In an inverter-fed 380 V motor, the coils must be insulated from the steel walls of the 24 slots they lie in, against the inverter's link voltage of 380 × √2 = 537 V and at winding temperatures up to 140 °C. Measured from the motor's axis, a slot runs from 26 mm, where it is 4.2 mm wide, to a flat floor at 36 mm, where it is 6.9 mm wide with 1.5 mm corner radii; it is 140 mm long, and the coils are pushed in from the axis side and start to turn 3 mm beyond each end. A separate closing piece later covers the open side and reaches from 26 to 29.5 mm inside this insulation; at 24 a motor, 72,000 are needed a year.

The insulation has to cover three walls of the slot and leave the fourth open for the coils, so it is a U. Aramid paper insulates, resists the scrape of wires being pushed in, and does not melt at 140 °C. A steel-rule die cuts the blanks, which are creased hot over a form.

The paper is 0.25 mm thick. It takes about 6 mm² of the slot's 54 mm²; twice the thickness would take nearly twice that away from the copper. The bends follow the slot's 1.5 mm corners, so the paper lies against the steel and no room is lost behind it.

Both legs run right up to 26 mm, which gives the closing piece its full 3.5 mm of overlap. The length is 145 mm. That puts 2.5 mm of paper beyond each end of the steel, where the wires pass its sharp edge, and still ends before the coils turn at 3 mm.

The part in OpenSCAD (millimetres):

```openscad
// Slot liner.

$fn = 96;

CORE_L = 140;
SLOTS = 24;
SLOT_IN = 26;
SLOT_OUT = 36;
SLOT_R = 1.5;
TOOTH = 2.6;
LINER_T = 0.25;
LINER_OVER = 2.5;
eps = 0.01;

function slot_half_width(x, inset = 0) =
    x * tan(180 / SLOTS) - (TOOTH / 2 + inset) / cos(180 / SLOTS);

// The room between two parallel-sided teeth.
module stator_slot(inset = 0, start = SLOT_IN) {
    corner_x = SLOT_OUT - SLOT_R;
    corner_y = slot_half_width(corner_x, SLOT_R);
    start_y = slot_half_width(start, inset);

    hull() {
        polygon([
            [start, -start_y],
            [corner_x, -corner_y],
            [corner_x, corner_y],
            [start, start_y]
        ]);
        for (side = [-1, 1])
            translate([corner_x, side * corner_y])
                circle(r = SLOT_R - inset);
    }
}

linear_extrude(height = CORE_L + 2 * LINER_OVER)
    difference() {
        stator_slot();
        stator_slot(LINER_T, SLOT_IN - eps);
    }
```
